A laser scanner hangs on the front of a robot's post, and this is the floor that it stands on. Datum: the post's axis, at the height of the floor's underside, with y pointing away from the scanner.

- Post: 63.5 mm in diameter, painted.
- Sheet-aluminium bracket: two upright cheeks with inner faces at x = ±46, reaching forward to y = −40. This part is carried by them.
- Scanner: 0.25 kg, centre at y = −73, M3 threads at x = ±22 on that line, lead out of its base at (0, −81).
- Two screw heads on the post, 33° each side of its front, stand 5 mm out. The underside rests on them during fitting.
- Cup round the front: inner face at y = −122, rounded, sides at x = ±49.

Jolts reach 5 g. Bracket and floor are painted as one. Yearly need: 150.

At 5 g the scanner weighs only 12 N, so strength doesn't set the thickness. I use 3 mm 5052 sheet, which welds to the aluminium cheeks and holds the scanner flat. The piece is a plain laser-cut blank with no folds.

It is 92 mm wide, to sit between the cheeks. The front is a 46 mm radius that ends at y = −121, 1 mm inside the cup. The back is cut round the post with a 65.5 mm circle, which leaves 1 mm for paint and tube scatter. The screw heads reach 5 mm from the post, so 4 mm of each lies under the shelf and it can rest there while the unit is clamped.

Two 3.4 mm holes take the scanner's screws, and a 16 mm hole lets its lead and plug down. The blank is tumbled before painting to take off the sharp edges.

The part in build123d (millimetres):

```python
"""Scanner shelf."""

import math
from build123d import *

MAST_D = 63.5
MAST_PLAY = 1
UNIT_HALF = 49
UNIT_T = 3
SCANNER_Y = -73
SCANNER_HOLES = [(-22, 0), (22, 0)]
CLEAR = {3: 3.4, 4: 4.5, 5: 5.5, 6: 6.6, 8: 9}
CUT = Mode.SUBTRACT


def shifted(points, by):
    return [(x + by[0], y + by[1]) for x, y in points]


def rounds(d, z0, z1, points=((0, 0),), plane=Plane.XY, mode=Mode.ADD):
    """Cylinders on the part in hand, from z0 to z1 above the points of a plane."""
    add([Solid.make_cylinder(d / 2, z1 - z0, Plane(plane.from_local_coords((x, y, z0)), plane.x_dir, plane.z_dir)) for x, y in points], mode=mode)


def holes(d, points=((0, 0),), plane=Plane.XY, z0=-40, z1=40):
    rounds(d, z0, z1, points, plane, CUT)


def rounded_path(points, radii, closed=False):
    """Lines through the points, with an arc of each radius at the corners."""
    p = [Vector(*q) for q in points]
    corners = range(len(p)) if closed else range(1, len(p) - 1)
    stations = [] if closed else [(p[0], None, p[0])]
    for k, r in zip(corners, radii):
        back, on = (p[k - 1] - p[k]).normalized(), (p[(k + 1) % len(p)] - p[k]).normalized()
        half = math.radians(back.get_angle(on)) / 2
        run = r / math.tan(half)
        stations.append((p[k] + back * run, p[k] + (back + on).normalized() * (r / math.sin(half) - r) if r else None, p[k] + on * run))
    stations.append((stations[0][0], None, None) if closed else (p[-1], None, None))
    edges = []
    for (start, middle, end), following in zip(stations, stations[1:]):
        if middle is not None:
            edges.append(Edge.make_three_point_arc(start, middle, end))
        if (following[0] - end).length > 1e-6:
            edges.append(Edge.make_line(end, following[0]))
    return edges


def upright(face):
    return face if face.normal_at().Z > 0 else -face


def outline(points, radius=0):
    """A flat face; a point's third number is its own corner radius."""
    return upright(Face(Wire(rounded_path([q[:2] for q in points], [q[2] if len(q) > 2 else radius for q in points], closed=True))))


def symmetric(half):
    """The right half of an outline, bottom to top, with its mirror image."""
    return [*half, *[(-q[0], *q[1:]) for q in reversed(half) if q[0]]]


def slab(face, z0, z1, plane=Plane.XY, mode=Mode.ADD):
    """Extrudes a flat face from z0 to z1 above a plane."""
    extrude(plane.offset(z0) * face, amount=z1 - z0, dir=plane.z_dir, mode=mode)


half = UNIT_HALF - UNIT_T
with BuildPart() as shelf:
    slab(outline(symmetric([(half, SCANNER_Y - UNIT_HALF + 1, half), (half, -6)])), 0, UNIT_T)
    holes(MAST_D + 2 * MAST_PLAY)
    holes(CLEAR[3], shifted(SCANNER_HOLES, (0, SCANNER_Y)))
    holes(16, [(0, SCANNER_Y - 8)])

result = shelf.part
```
